Four of these cores sit end to end on a servo motor's shaft and together carry its magnets over a length of 76 mm; 40,000 are needed a year. The shaft is 19.97 mm across there, with a key 6 mm wide that stands 2.5 mm proud. Each core takes a ring of eight arc magnets, 39 degrees wide, 3 mm thick and 18.8 mm long, with an inside radius of 16.28 mm, and it must conduct their flux. The stator has twelve teeth, so a straight rotor would cog every 15 degrees. The four rows should cancel that between them, using one design of core. Each passes on a quarter of the 11.1 N m peak torque.

The flux in the core is nearly steady, so solid steel will do. Pressing and sintering form the keyway and outer ribs directly, and only the bore is reamed, to 20 mm. It slides onto the shaft with 0.03 mm of play, which retaining compound fills, so nothing strains the brittle core.

The core is 19 mm long and 32.5 mm outside. Eight keepers, 1.5 mm wide and 0.8 mm high, stand in the 1.7 mm gaps between magnets and place them. Above the keyway, 3.45 mm of wall remains.

The magnet positions lie 3.75 degrees off the keyway. Turned over, the same core puts them 3.75 degrees to the other side. Two cores each way set the rows 7.5 degrees apart, half the cogging period, and the main ripple cancels. A dimple on one face shows which way up a core lies. Both ends of the bore have a 0.3 mm lead-in, since either may go on first.

The part in CadQuery (millimetres):

```python
"""Rotor sleeve."""

import cadquery as cq

EDGE = 0.3
STACK_L = 76
POLES, SKEW, ROW_WAYS = 8, 3.75, (1, -1, -1, 1)  # the poles lie off the keyway, and the two middle sleeves are turned over against cogging
SLEEVE_L = STACK_L / len(ROW_WAYS)
SLEEVE_BORE = 20
CORE_D = 32.5
SLEEVE_KEYWAY = (6.06, 2.8)
KEEPER_W, KEEPER_H = 1.5, 0.8


def section(corners):
    """Half the section of a round piece, through (radius, z)."""
    return cq.Workplane("XZ").polyline(corners).close()


def sleeve_plan():
    """Outside of a rotor sleeve, with a keeper between each two magnets."""
    keepers = (
        cq.Workplane("XY")
        .polarArray(CORE_D / 2, SKEW + 180 / POLES, 360, POLES)
        .rect(2 * KEEPER_H, KEEPER_W)
        .extrude(SLEEVE_L)
        .edges("|Z")
        .fillet(0.3)
    )
    return cq.Workplane("XY").circle(CORE_D / 2).extrude(SLEEVE_L).union(keepers)


def sleeve_opening(bore):
    width, depth = SLEEVE_KEYWAY
    keyway = (
        cq.Workplane("XY")
        .box(SLEEVE_BORE / 2 + depth, width, SLEEVE_L, centered=(False, True, False))
        .edges("|Z")
        .fillet(0.25)
    )
    return cq.Workplane("XY").circle(bore / 2).extrude(SLEEVE_L).union(keyway)


r = SLEEVE_BORE / 2
sleeve = sleeve_plan().cut(sleeve_opening(SLEEVE_BORE))
for face, way in ((0, 1), (SLEEVE_L, -1)):
    sleeve = sleeve.cut(
        section([(0, face), (r + EDGE, face), (r, face + way * EDGE), (0, face + way * EDGE)])
        .revolve(360, (0, 0, 0), (0, 1, 0))
    )
sleeve = sleeve.cut(
    cq.Workplane(obj=cq.Solid.makeCone(
        0.7, 1, EDGE, pnt=cq.Vector(-(r + CORE_D / 2) / 2, 0, SLEEVE_L - EDGE), dir=cq.Vector(0, 0, 1)
    ))
)

result = sleeve
```
